Samples spilled on the deck above can run down onto our mains parts. Design the cover that keeps them dry.

The parts hang on the front of an upright panel. Measure x from the panel's middle, z from the floor, and depth forward from the panel. The mains inlet spans x -194 to -166, up to z 404, 54 deep. Breaker, power supply and relay span x -148 to 52, up to z 333; the deepest reaches 121. The panel offers M3 nuts at x -190, -68 and 54, all at z 433. A circuit board starts at z 445, so stay below it.

Water must end in a tray on the floor that lies 94 to 344 in front of the panel. The part is out of sight and carries only its own weight. Yearly need: 100.

The cover has to overhang 121 mm of equipment and let go of its drops above the tray. A single bent sheet does both: 280 long, from x -208 to 72, and 144 deep. Its edge is 23 mm beyond the deepest part and 50 mm inside the tray's near edge.

It falls 20 mm over that depth, about 8 degrees, so that water runs forward. Over the inlet's front its underside is still at z 414, some 10 mm clear.

An upright flange of 18 mm lies against the panel, with three 3.4 mm holes for the M3 nuts, and ends at z 440 under the board. Laid on dry, it would let water that runs down the panel itself creep behind it and reach the inlet, whose top is 36 mm below the flange's upper edge. So the flange's back gets a bead of neutral-cure silicone in the 5 mm above the holes, over all 280 mm, and a ring of it round each hole: the screw at x -190 is right above the inlet, and water can creep in under its head too. The cover is screwed on while the silicone is wet. Galvanised steel of 1 mm is laser cut and bent once; out of sight, it needs no paint.

The model, in build123d:

```python
"""Drip roof. Covers all that is on mains, and sheds what comes through the deck into the drip tray."""

import math
from build123d import *

SKIN = 1
ROOF_X, ROOF_Z, ROOF_D, ROOF_FALL, ROOF_SCREWS = (-208, 72), 422, 144, 20, [(x, 433) for x in (-190, -68, 54)]
CLEAR = {3: 3.4, 4: 4.5, 5: 5.5, 6: 6.6, 8: 9, 10: 11, 12: 13}
X, Y, Z = Vector(1, 0, 0), Vector(0, 1, 0), Vector(0, 0, 1)
CUT = Mode.SUBTRACT


def path(points, closed=True):
    """Lines through the points (u, v); a third number rounds that corner."""
    corners, runs = [Vector(p[0], p[1]) for p in points], []
    for k, (p, here) in enumerate(zip(points, corners)):
        if len(p) < 3 or not p[2]:
            runs.append([here])
            continue
        a, b = (corners[k - 1] - here).normalized(), (corners[(k + 1) % len(corners)] - here).normalized()
        half = math.acos(a.dot(b)) / 2
        runs.append([here + a * (p[2] / math.tan(half)), here + (a + b).normalized() * (p[2] / math.sin(half) - p[2]), here + b * (p[2] / math.tan(half))])
    edges = []
    for run, following in zip(runs, runs[1:] + runs[:1] * closed):
        if len(run) == 3:
            edges.append(Edge.make_three_point_arc(*run))
        if (following[0] - run[-1]).length > 1e-6:
            edges.append(Edge.make_line(run[-1], following[0]))
    return Wire(edges)


def inset(points, by):
    """An open line of points moved to its left, with its radii."""
    corners, moved = [Vector(p[0], p[1]) for p in points], []
    ways = [(b - a).normalized() for a, b in zip(corners, corners[1:])]
    for p, here, a, b in zip(points, corners, ways[:1] + ways, ways + ways[-1:]):
        spot = here + Z.cross(a + b) * (by / (1 + a.dot(b)))
        moved.append((spot.X, spot.Y, p[2] - math.copysign(by, a.cross(b).Z) if len(p) > 2 and p[2] else 0))
    return moved


def prism(axis, points, span, mode=Mode.ADD):
    """Extrudes an outline along an axis; its points are in the other two coordinates."""
    plane, way = {"x": (Plane.YZ, X), "y": (Plane.XZ, Y), "z": (Plane.XY, Z)}[axis]
    with BuildSketch(plane.offset(span[0] * plane.z_dir.dot(way)), mode=Mode.PRIVATE) as outline:
        add(Face(path(points)))
    extrude(outline.sketch, amount=span[1] - span[0], dir=way, mode=mode)


def fold(axis, points, thickness, span):
    """Bent sheet that lies to the left of the line; corners without a radius are bent to one thickness inside."""
    line = list(points)
    for k in range(1, len(line) - 1):
        (u0, v0), (u1, v1), (u2, v2) = (p[:2] for p in points[k - 1:k + 2])
        if len(line[k]) == 2:
            line[k] = (u1, v1, thickness * (2 if (u1 - u0) * (v2 - v1) > (v1 - v0) * (u2 - u1) else 1))
    prism(axis, line + inset(line, thickness)[::-1], span)


def bosses(points, way, diameter, length, mode=Mode.ADD):
    with Locations(*[Plane(p, z_dir=way) for p in points]):
        Cylinder(diameter / 2, length, align=(Align.CENTER, Align.CENTER, Align.MIN), mode=mode)


def holes(points, way, diameter, depth):
    bosses(points, way, diameter, depth, CUT)


with BuildPart() as piece:
    fold("x", [(-ROOF_D, ROOF_Z - ROOF_FALL), (0, ROOF_Z), (0, ROOF_Z + 18)], SKIN, ROOF_X)
    # The flange's back gets neutral-cure silicone: a bead above the holes, from end to end, and a ring round each
    holes([(x, 0, z) for x, z in ROOF_SCREWS], -Y, CLEAR[3], SKIN)

result = piece.part
```
